Please design the first pinion of a micro servo's gear train. Datum: its end toward the motor, z away from the motor.

It sits on a 1.0 mm steel shaft with a flat, 0.85 mm across the flat, whose tip should end at z 1.6. It must not creep along the shaft, because another wheel turns above it with its underside at z 2.45.

It has nine teeth and drives a 47-tooth nylon wheel at 5.6 mm centres: module 0.2, pressure angle 20°, face from z 0.05 to 0.95. The wheel is 9.62 mm over its tips and 8.66 mm at its roots, and its teeth are 0.148 mm thick on the pitch circle.

Speed is 21,700 rpm and stall torque 0.9 mN·m, reversing often. The air may be damp and up to 55 °C. We need 1,000,000 a year.

The tooth load is small, 0.9 mN·m / 0.9 mm = 1 N. The hard part is the thin ring between tooth roots and bore, only about 0.24 mm. Nylon fills it in the mould and stretches over the shaft.

Nylon also grows with damp, so the teeth are moulded 0.8 % small and conditioned to size. The mesh has 0.08 mm of backlash, since pressing the pinion on the shaft widens it a little too.

The wheel's tips are short, so the pinion can have long, thick teeth: 2.4 mm over the tips and 0.40 mm thick on the pitch circle.

The bore is D-shaped and 0.06 mm tight. The flat carries the torque, and the press fit only stops creep. The bore is 1.6 mm deep and closed by a 0.6 mm end, on which the shaft's tip stops, so the press sets the height by itself. The gate sits in the middle of that end, so no weld line weakens the ring. At 2.2 mm long it stays 0.25 mm below the next wheel.

The part in FreeCAD (millimetres):

```python
"""Motor pinion."""

import math
import FreeCAD as App
import Part
from FreeCAD import Vector

MESH_A = dict(module=0.2, pinion=9, wheel=47, angle=20, thickness=2.2, pinion_addendum=1.5, wheel_addendum=0.55, clearance=0.35, backlash=0.4)  # its backlash allows for the pinion's growth on the shaft
NYLON_SWELL = 0.008  # nylon teeth are moulded this much small, and are conditioned to size in room air before they are fitted
PINION_L = 2.2
PINION_CAP = 0.6  # closes the bore: the shaft's end stops on it, and the gate is in its middle
PINION_PRESS = 0.06  # holds it on the shaft, clear of the wheel above it, also when the nylon is damp and warm; the flat drives it
PINION_LEAD = 0.1
MOTOR_SHAFT_D = 1
MOTOR_SHAFT_FLAT = 0.85  # across the flat that drives the pinion


def polar(radius, degrees):
    return Vector(radius * math.cos(math.radians(degrees)), radius * math.sin(math.radians(degrees)), 0)


def gear_outline(mesh, teeth, thickness, addendum, dedendum, first):
    """Involute spur teeth; each root is one arc, tangent to both flanks. The middle of one tooth lies at the angle first."""
    alpha = math.radians(mesh["angle"])
    pitch_r = mesh["module"] * teeth / 2
    base_r = pitch_r * math.cos(alpha)
    tip_r, root_r = pitch_r + mesh["module"] * addendum, pitch_r - mesh["module"] * dedendum
    step = 360 / teeth

    def roll(radius):
        return math.acos(min(base_r / radius, 1))

    def half_angle(radius):
        return math.degrees((thickness - mesh["backlash"] / 2) / teeth + (math.tan(alpha) - alpha) - (math.tan(roll(radius)) - roll(radius)))

    def arc_bottom(radius):
        """How deep an arc reaches that leaves the flanks at that radius."""
        gap = math.radians(step / 2 - half_angle(radius))
        return radius * (math.cos(gap) - math.sin(gap) * math.tan(math.pi / 4 - (roll(radius) + gap) / 2))

    foot_r = min((root_r + mesh["module"] * k / 500 for k in range(500)), key=lambda r: abs(arc_bottom(r) - root_r))
    radii = [foot_r + (tip_r - foot_r) * (k / 5) ** 1.5 for k in range(6)]
    foot, tip = half_angle(foot_r), half_angle(tip_r)
    edges = []
    for k in range(teeth):
        middle = first + k * step
        rising, falling = Part.BSplineCurve(), Part.BSplineCurve()
        rising.interpolate([polar(r, middle - half_angle(r)) for r in radii])
        falling.interpolate([polar(r, middle + half_angle(r)) for r in reversed(radii)])
        tip_arc = Part.Arc(polar(tip_r, middle - tip), polar(tip_r, middle), polar(tip_r, middle + tip))
        root_arc = Part.Arc(polar(foot_r, middle + foot), polar(root_r, middle + step / 2), polar(foot_r, middle + step - foot))
        edges += [curve.toShape() for curve in (rising, tip_arc, falling, root_arc)]
    return Part.Face(Part.Wire(edges))


def in_nylon(mesh):
    """The teeth as they leave the mould, dry."""
    return dict(mesh, module=mesh["module"] / (1 + NYLON_SWELL))


def pinion_outline(mesh, toward):
    """A tooth points at its wheel."""
    return gear_outline(mesh, mesh["pinion"], mesh["thickness"], mesh["pinion_addendum"], mesh["wheel_addendum"] + mesh["clearance"], toward)


def flatted_shaft(diameter, across, length, press=0):
    """A shaft with one flat, or the bore that is pressed on it."""
    shaft = Part.makeCylinder((diameter - press) / 2, length)
    flat = Part.makeBox(diameter, 2 * diameter, length, Vector(across - (diameter + press) / 2, -diameter, 0))
    return shaft.cut(flat)


def lead_in(diameter, size):
    """Chamfers the mouth of a hole that runs up from the origin."""
    wide, narrow = diameter / 2 + size / 2, diameter / 2
    return Part.makeCone(wide, narrow, size)


pinion = pinion_outline(in_nylon(MESH_A), 0).extrude(Vector(0, 0, PINION_L))
pinion = pinion.cut(flatted_shaft(MOTOR_SHAFT_D, MOTOR_SHAFT_FLAT, PINION_L - PINION_CAP, PINION_PRESS))
pinion = pinion.cut(lead_in(MOTOR_SHAFT_D - PINION_PRESS, PINION_LEAD))

result = pinion
Part.show(result)
```
